A light beam across a wafer cassette's mouth catches wafers that stick out. Design the left-hand arm that holds one of its two fibre heads.

It stands on an upright bar, 20 mm wide (x) and 25 mm deep (y). The origin is the centre of the bar's top, with y to the rear; there are M4 threads at y ±6. The head is an M4 barrel with 18 mm of thread below its seat, held by a thin nut (7 mm across flats, 2 mm high) on each side of the arm. Its lens looks sideways, 4.8 mm above the seat.

The head belongs at x = -3, y = 84.5, and must be adjustable by 4 mm either way in y. The beam may lie at z 40 to 57, between the cassette's seat and its lowest wafer. A table moves up and down past the arm, its edge at x = 22. Nothing may reach beyond y = 110. The arm carries only the head's few grams, but must not shift when wiped.

The arm has to reach back and up from the bar, and one milled aluminium block does both without a joint that could shift.

It is 20 mm wide like the bar, so it clears the table by 12 mm, and 115 mm long, ending at y = 102.5. Its top is at z = 43, which puts the beam at 47.8, well inside its window.

The thread's length limits the tip. At 14 mm thick it leaves 4 mm of thread below for a 2 mm nut. The underside therefore slopes up from the bar to a flat, about 28 mm long, on which the lower nut can slide. The head stands in a slot 4.2 mm wide with ±4 mm of travel.

Two M4 screws go down into the bar. Their heads are sunk 13 mm, so 30 mm is clamped and the top stays clear.

The part in build123d (millimetres):

```python
"""Top block left. In the finished solid y = 0 is the bar's front face, so its y is 12.5 more than from the centre of the bar's top; head_y and bar_y count from the machine's front cover."""

import math
from functools import cache
from typing import NamedTuple
from build123d import *

UP, DOWN, LEFT, RIGHT, FRONT, BACK = (0, 0, 1), (0, 0, -1), (-1, 0, 0), (1, 0, 0), (0, -1, 0), (0, 1, 0)
SIDES = (-1, 1)
ON = (Align.CENTER, Align.CENTER, Align.MIN)
CLEARANCE = {3: 3.4, 4: 4.5, 5: 5.5, 6: 6.6}
COUNTERBORE = {3: 6.5, 4: 8, 5: 10, 6: 11}
WASHER = {3: (7, 3.2, 0.5), 4: (9, 4.3, 0.8), 5: (10, 5.3, 1)}  # ISO 7089: outside, bore, thickness
toothed_t = 0.4
stroke = 260
thin_sheet, sheet = 1, 1.5
wide_break = 1
base_w, base_t = 205, 12
prong_out = 57
column_y = 71
column_t = 15
column_top = 435
column_back = column_y + column_t
ear_z = 406
column_rib_x, column_rib_t, column_rib_d = 64, 12, 54
column_side, rear_y = column_rib_x + column_rib_t / 2, column_back + column_rib_d
top_plate_t = 12
top_plate_float = 0.8  # each way on its screws, to set the ball screw parallel to the rails
column_mid = column_y + column_t / 2
column_screw_x, column_screw_ys, column_screw_zs = 38, (100, 128), range(40, 401, 120)
top_screw_x, top_screw_y = 45, 120
rail_x, block_holes = 77.5, 20
rail_l = 420
rail_z = 14
rail_end = 10
rail_pitch = 25
rail_grip = 3.5
shoulder = 2
rail_y = column_y + shoulder
block_zs = (315, 395)
axis_y = 105
housing_z = 66
housing_h = 21
shim_t = 0.5  # in front of the housing; picked from 0.3 to 0.8 at assembly, to bring the screw's foot under the nut
housing_front = column_back + shim_t
housing_d = 2 * (axis_y - housing_front)
housing_screw_x = 24
housing_grip = 24
cap_t = 4
cap_circle = 29
cap_gap = 0.7  # under the flange, so that the spigot clamps two outer rings that are each 0.25 under size
nut_z = 376
flange_t = 10
flange_circle = 32
nut_bracket_screw_x, nut_bracket_screw_zs = 15, (386, 402)
brake_h = 14
brake_circle = 42
brake_z = column_top + top_plate_t
dust_cap_h = 25
dust_cap_circle = 58
motor_y = 18
stand_w = 78
stand_d = 46
stand_top = 116
motor_plate_t = 5
leg_t = 8
foot_t = 6
leg_x, motor_plate_z = (stand_w - leg_t) / 2, stand_top - motor_plate_t
foot_screw_x, stand_screw_y = 44, 16.5
stand_front = motor_y - stand_d / 2
stand_cover_zs = (34, 100)
liner_screw_x = 76
liner_screw_ys = (14, 32)
neck_h = 11
motor_z = stand_top + neck_h
motor_circle = 22
shaft_block_screw_y = 14
shaft_block_screw_z = 70
well_z = 83
retainer_screw_x = 13
frame_w, frame_t, frame_y, frame_top = 190, 15, 45, 765
frame_back, frame_mid = frame_y + frame_t, frame_y + frame_t / 2
frame_rib_screw_zs = range(355, 736, 95)
shield_x = 67.5
shield_zs = (432, 565, 698)
flag_z = 338
flag_h = 28
flag_screw_zs = (368, 392)
sub_plate_screw_xs = (69, 87)
sub_plate_screw_y = 30
level_r = 114
level_angles = (270, 30, 150)
level_l = 35
level_head = 6.4
pull_sunk = 5  # a pull screw inside each levelling screw draws the platform onto it
seat_floor = 2
platform_t = 8
platform_z = 790
platform_top = platform_z + platform_t
apron_screw_x, apron_screw_ys = 98, (0, 92)
guide_h = 10
cassette_heel = 114
cassette_depth = 219
h_bar_w = 5
groove_play = 0.05
groove_adjust, guide_adjust = 0.5, 0.75  # each way
guide_front_screw, guide_rear_screw, guide_front_grip = (79, -12), (80, 12), 5
groove_w = h_bar_w + groove_play
centre_screw_x, centre_screw_y, centre_grip = 18, 6, 3.5  # y: from the groove's flank
centre_recess = 1.5
button_x = 35
holder_h = 23
holder_screw_y = 13
sensor_t = 7
sensor_holes = 19
sensor_hole_y = 11.5
beam_x, beam_y = (frame_w + sheet) / 2, 94
limit_trip = 1.5  # the limits trip this far beyond the stroke
home_z, bottom_z = flag_z + flag_h, flag_z - stroke
travel_beams = [(-1, home_z, 0), (1, home_z, limit_trip), (1, bottom_z, -limit_trip)]  # side, height, setting: home, upper limit, lower limit
ledge_t = 5
ledge_screws = (12.5, 20.5)
bar_x = 147
bar_y = 127.5
bar_w = 20
bar_d = 25
bar_z1 = 762
standoff_zs = (319, 399)
top_block_l, top_block_h = 115, 43
top_block_screw_y = 6
top_block_tip, top_block_nose, top_block_r = 14, 30, 10  # the underside rises toward the tip
head_x = 150
beam_gap, head_adjust = 2, 4  # the beam just clears the cassette's mouth, and is set to it in slots
head_y = axis_y - cassette_heel + cassette_depth + beam_gap
head_hole = 4.2
top_block_z = bar_z1 + top_block_h
ear_screw_y = 79
skirt_screw_ys, skirt_screw_z = (36, ear_screw_y), 7
rear_cover_zs = (40, 230, 420)
bracket_w = 2 * (prong_out + sheet)
bracket_y = -22
opening_zs = ((33, 93), (115, 187))
bracket_screw_ys = (-14, -3)
amplifier_z = 222.5
amplifier_holes = (-2, 16)
post_y = -14
post_z = 120
post_l = 31.5
post_end = bracket_w / 2 + post_l
p_clip_t = 2
lug_x = -60
lug_y = 26
lug_t = 0.8
table_lug_x, table_lug_y = 8, 146
small_ferrite_d = 19
case_rounding = 0.4
front_ferrite_y = -122
tie_ear_y = 9
tie_ear_t = 2
board_t = 1.6
board_holes = 90
guard_t = 2
pillar_l = 15
board_z = 15  # the height of its feet
board_x, board_reach, board_turn = 4, 55, 39  # reach: from the sill that it lies on to its middle
board_top = board_z + board_t
guard_z = board_top + pillar_l
board_earth = (17, -14)
centre_bars_at = [Pos(0, axis_y + s * groove_w / 2, platform_top) * Rot(Z=90 - 90 * s) for s in SIDES]
top_blocks_at = [Pos(s * bar_x, bar_y - bar_d / 2, bar_z1) for s in SIDES]
earth_at = Pos(lug_x, lug_y, base_t) * Rot(Z=-90)
table_earth_at = Pos(table_lug_x, table_lug_y, platform_z) * Rot(X=180)
bracket_tie_at = Pos(-bracket_w / 2, post_y + tie_ear_y, post_z) * Rot(Y=-90)
bracket_nut_at = bracket_tie_at * Pos(0, -tie_ear_y, -sheet) * Rot(X=180)
sill_z, case_r = opening_zs[0][0], case_rounding * small_ferrite_d
board_run, board_rise = bracket_y - (front_ferrite_y - small_ferrite_d / 2 + case_r), sill_z - (small_ferrite_d - case_r)
board_lean = math.degrees(math.atan2(board_rise, board_run) - math.asin(case_r / math.hypot(board_run, board_rise)))
board_at = Pos(board_x, bracket_y, sill_z) * Rot(X=board_lean) * Pos(0, -board_reach, -board_z) * Rot(Z=board_turn)
board_earth_at = board_at * Pos(*board_earth, board_z) * Rot(X=180)
board_nut_at = board_earth_at * Pos(Z=2 * lug_t + toothed_t)


def facing(point, way):
    """A place whose z axis points along way."""
    return Location(Plane(origin=point, z_dir=way))


def circle_of(y, z, diameter, angles):
    return [(diameter / 2 * math.cos(math.radians(a)), y + diameter / 2 * math.sin(math.radians(a)), z) for a in angles]


def row(way, points):
    return [facing(p, way) for p in points]


def pairs(way, points):
    """Each point and its mirror image across x = 0, the left ones first."""
    return [facing((s * x, y, z), (s * way[0], way[1], way[2])) for s in SIDES for x, y, z in points]


class Screws(NamedTuple):
    """A screwed joint. The places lie on the tapped face and point toward the heads; grip lies under a head, sunk is its counterbore.
    With adjust, the holes let the piece be set so far each way."""
    standard: str
    m: int
    length: int
    places: list
    grip: float
    sunk: float = 0
    adjust: float = 0

    @property
    def clearance(self):
        return self.m + 2 * self.adjust if self.adjust else CLEARANCE[self.m]

    @property
    def heads(self):
        return [place * Pos(Z=self.grip) for place in self.places]


CAP, BUTTON = "ISO4762", "ISO7380"
DIAGONALS = (45, 135, 225, 315)
rail_holes = range(rail_end, rail_l, rail_pitch)
block_pattern = [(u * block_holes / 2, v * block_holes / 2) for u in SIDES for v in SIDES]
board_pattern = [(u * board_holes / 2, v * board_holes / 2) for u in SIDES for v in SIDES]
travel_sensors_at = [Pos(s * beam_x, beam_y, z + setting - sensor_t / 2) for s, z, setting in travel_beams]
seats_at = [Pos(p) for p in circle_of(axis_y, platform_z, 2 * level_r, level_angles)]
heads_at = [Pos(s * head_x, head_y, top_block_z) * Rot(Z=90 + 90 * s) for s in SIDES]
post_at = Pos(bracket_w / 2, post_y, post_z) * Rot(Y=90)
screws = {
    "Column screw": Screws(CAP, 5, 16, pairs(DOWN, [(column_screw_x, column_mid, base_t), *[(column_rib_x, y, base_t) for y in (column_mid, *column_screw_ys)]]), 6, 6),
    "Column rib screw": Screws(CAP, 5, 20, pairs(FRONT, [(column_rib_x, column_back, z) for z in column_screw_zs]), 9, 6),
    "Top plate screw": Screws(CAP, 5, 25, pairs(UP, [(top_screw_x, column_mid, column_top), (column_rib_x, top_screw_y, column_top)]),
                              top_plate_t + WASHER[5][2], adjust=top_plate_float),
    "Rail screw": Screws(CAP, 3, 10, pairs(FRONT, [(rail_x, rail_y, rail_z + z) for z in rail_holes]), rail_grip),
    "Housing screw": Screws(CAP, 6, 35, pairs(BACK, [(housing_screw_x, column_back, housing_z + housing_h / 2)]), housing_grip, shim_t + housing_d - housing_grip),
    "Cap screw": Screws(CAP, 3, 10, row(UP, circle_of(axis_y, housing_z + housing_h, cap_circle, DIAGONALS)), cap_gap + cap_t),
    "Dust cap screw": Screws(CAP, 3, 30, row(UP, circle_of(axis_y, brake_z, dust_cap_circle, DIAGONALS)), dust_cap_h),
    "Ball nut screw": Screws(CAP, 4, 20, row(DOWN, circle_of(axis_y, nut_z, flange_circle, (30, 150, 210, 330))), flange_t),
    "Brake screw": Screws(CAP, 3, 20, row(UP, circle_of(axis_y, brake_z, brake_circle, (30, 150, 270))), brake_h),
    "Foot screw": Screws(CAP, 4, 16, pairs(UP, [(foot_screw_x, motor_y + s * stand_screw_y, base_t) for s in SIDES]), foot_t + WASHER[4][2]),
    "Shaft block screw": Screws(CAP, 4, 12, pairs(RIGHT, [(leg_x - leg_t / 2, motor_y + s * shaft_block_screw_y, shaft_block_screw_z) for s in SIDES]), 3.5, 4.5),
    "Retainer screw": Screws(BUTTON, 3, 8, pairs(UP, [(retainer_screw_x, motor_y, well_z)]), sheet),
    "Motor plate screw": Screws(CAP, 3, 10, pairs(UP, [(leg_x, motor_y + s * stand_screw_y, motor_plate_z) for s in SIDES]), motor_plate_t + WASHER[3][2]),
    "Motor screw": Screws(CAP, 3, 20, row(DOWN, circle_of(motor_y, motor_z, motor_circle, DIAGONALS)), neck_h + motor_plate_t),
    "Stand cover screw": Screws(BUTTON, 3, 6, pairs(FRONT, [(leg_x, stand_front, z) for z in stand_cover_zs]), thin_sheet),
    "Liner screw": Screws(BUTTON, 3, 8, pairs(UP, [(liner_screw_x, y, base_t) for y in liner_screw_ys]), thin_sheet),
    "Guide block screw": Screws(CAP, 3, 14, pairs(FRONT, [(rail_x + u, frame_back, z + v) for z in block_zs for u, v in block_pattern]), 11, 4),
    "Nut bracket screw": Screws(CAP, 4, 20, pairs(FRONT, [(nut_bracket_screw_x, frame_back, z) for z in nut_bracket_screw_zs]), 10.5, 4.5),
    "Frame rib screw": Screws(CAP, 4, 20, pairs(BACK, [(rail_x, frame_y, z) for z in frame_rib_screw_zs]), 10.5, 4.5),
    "Shield screw": Screws(BUTTON, 3, 8, pairs(BACK, [(shield_x, frame_back, z) for z in shield_zs]), thin_sheet),
    "Flag screw": Screws(CAP, 4, 8, pairs(RIGHT, [(frame_w / 2, frame_mid, z) for z in flag_screw_zs]), sheet),
    "Sub-plate screw": Screws(CAP, 5, 16, pairs(UP, [*[(x, frame_mid, frame_top) for x in sub_plate_screw_xs], (rail_x, sub_plate_screw_y, frame_top)]), 6, 6),
    "Pull screw": Screws(CAP, 4, 45, row(DOWN, [at.position for at in seats_at]), seat_floor + level_l + level_head - pull_sunk, pull_sunk),
    "Apron screw": Screws(BUTTON, 4, 8, pairs(DOWN, [(apron_screw_x, y, platform_z) for y in apron_screw_ys]), thin_sheet),
    "Guide front screw": Screws(CAP, 4, 12, pairs(UP, [(*guide_front_screw, platform_top)]), guide_front_grip + WASHER[4][2], adjust=guide_adjust),
    "Guide rear screw": Screws(BUTTON, 4, 18, pairs(UP, [(*guide_rear_screw, platform_top)]), guide_h + WASHER[4][2], adjust=guide_adjust),
    "Centre bar screw": Screws(BUTTON, 3, 12, [at * Pos(s * centre_screw_x, centre_screw_y, -centre_recess) for at in centre_bars_at for s in SIDES],
                               centre_recess + centre_grip + WASHER[3][2], adjust=groove_adjust),
    "Holder screw": Screws(CAP, 3, 20, row(DOWN, [(button_x + s * sensor_holes / 2, axis_y - holder_screw_y, platform_z) for s in SIDES]), 14, holder_h - 14),
    "Presence sensor screw": Screws(CAP, 3, 12, row(DOWN, [(button_x + s * sensor_holes / 2, axis_y + sensor_hole_y, platform_z - holder_h) for s in SIDES]), sensor_t),
    "Travel sensor screw": Screws(CAP, 3, 12, [at * Pos(s * sensor_holes / 2, sensor_hole_y) for at in travel_sensors_at for s in SIDES], sensor_t),
    "Sensor bracket screw": Screws(CAP, 3, 12, [facing((s * column_side, beam_y + sensor_hole_y, z - sensor_t / 2 - drop), (s, 0, 0))
                                                for s, z, _ in travel_beams for drop in ledge_screws], ledge_t),
    "Side bar screw": Screws(CAP, 6, 25, pairs(RIGHT, [(bar_x - bar_w / 2, bar_y, z) for z in standoff_zs]), 13, 7),
    "Top block screw": Screws(CAP, 4, 40, pairs(UP, [(bar_x, bar_y + s * top_block_screw_y, bar_z1) for s in SIDES]), 30, top_block_h - 30),
    "Front cover screw": Screws(BUTTON, 3, 8, pairs(RIGHT, [(base_w / 2, ear_screw_y, ear_z), *[(base_w / 2, y, skirt_screw_z) for y in skirt_screw_ys]]), sheet),
    "Rear cover screw": Screws(BUTTON, 3, 6, pairs(BACK, [(column_rib_x, rear_y, z) for z in rear_cover_zs]), thin_sheet),
    "Board bracket screw": Screws(CAP, 3, 8, pairs(RIGHT, [(prong_out, y, base_t / 2) for y in bracket_screw_ys]), sheet),
    "Amplifier screw": Screws(BUTTON, 3, 8, row(BACK, [(x, bracket_y, amplifier_z) for x in amplifier_holes]), sheet),
    "Cord post screw": Screws(BUTTON, 3, 8, row(LEFT, [post_at.position]), sheet),
    "Cord clip screw": Screws(BUTTON, 3, 8, row(RIGHT, [(post_end, post_y, post_z)]), p_clip_t),
    "Bracket tie screw": Screws(BUTTON, 3, 8, [bracket_nut_at * Rot(X=180)], sheet + tie_ear_t),
    "Earth screw": Screws(CAP, 3, 8, [earth_at], toothed_t + lug_t),  # its seat and thread are masked in anodising
    "Table earth screw": Screws(CAP, 3, 8, [table_earth_at], toothed_t + lug_t),  # masked likewise
    "Board earth screw": Screws(BUTTON, 3, 8, [board_nut_at * Rot(X=180)], board_t + 2 * lug_t + toothed_t),
    "Board screw": Screws(BUTTON, 3, 6, [board_at * Pos(x, y) * Rot(X=180) for x, y in board_pattern], 0),  # kept in its feet while the board is off the bracket
    "Guard screw": Screws(BUTTON, 3, 6, [board_at * Pos(x, y, guard_z) for x, y in board_pattern], guard_t),
}


def rod(diameter, z0, z1, mode=Mode.ADD):
    with Locations((0, 0, z0)):
        Cylinder(diameter / 2, z1 - z0, align=ON, mode=mode)


def bore(diameter, z0, z1):
    rod(diameter, z0, z1, Mode.SUBTRACT)


def clear_holes(at, *joints):
    """The clearance holes and counterbores of those joints, in a piece that stands at at."""
    for joint in map(screws.get, joints):
        with Locations([at.inverse() * place for place in joint.places]):
            bore(joint.clearance, 0, joint.grip)
            if joint.sunk:
                bore(COUNTERBORE[joint.m], joint.grip, joint.grip + joint.sunk)


def slot(width, play, z0, z1, turn=0):
    """A hole at the current place, drawn out along x, or at turn to it, by play in all."""
    with BuildSketch(Plane.XY.offset(z0), mode=Mode.PRIVATE) as section:
        SlotCenterToCenter(play, width, rotation=turn)
    add(extrude(section.sketch, z1 - z0, mode=Mode.PRIVATE), mode=Mode.SUBTRACT)


def rim(builder, end, axis=Axis.Z):
    """The outer edges of the first (0) or last (-1) face along an axis."""
    return builder.faces().filter_by(axis).sort_by(axis)[end].outer_wire().edges()


def corners(builder, *places):
    """The sketch's corners at those (u, v), on both sides of u = 0."""
    return [c for c in builder.vertices() if any(abs(abs(c.X) - u) < 1e-4 and abs(c.Y - v) < 1e-4 for u, v in places)]


@cache
def make_top_block_right():
    """Reaches back from the side bar and holds a fibre head beside the cassette's mouth."""
    at, under_tip = top_blocks_at[1], top_block_h - top_block_tip
    with BuildPart() as part:
        with BuildSketch(Plane.YZ) as outline:
            Polygon((0, 0), (bar_d, 0), (top_block_l - top_block_nose, under_tip), (top_block_l, under_tip), (top_block_l, top_block_h), (0, top_block_h), align=None)
            fillet(corners(outline, (top_block_l - top_block_nose, under_tip)), top_block_r)
        extrude(amount=bar_w / 2, both=True)
        chamfer(rim(part, -1), wide_break)
        clear_holes(at, "Top block screw")
        with Locations(at.inverse() * heads_at[1]):
            slot(head_hole, 2 * head_adjust, -top_block_tip, 0, 90)
    return part.part


with BuildPart() as part:
    mirror(make_top_block_right(), Plane.YZ)

result = part.part
```
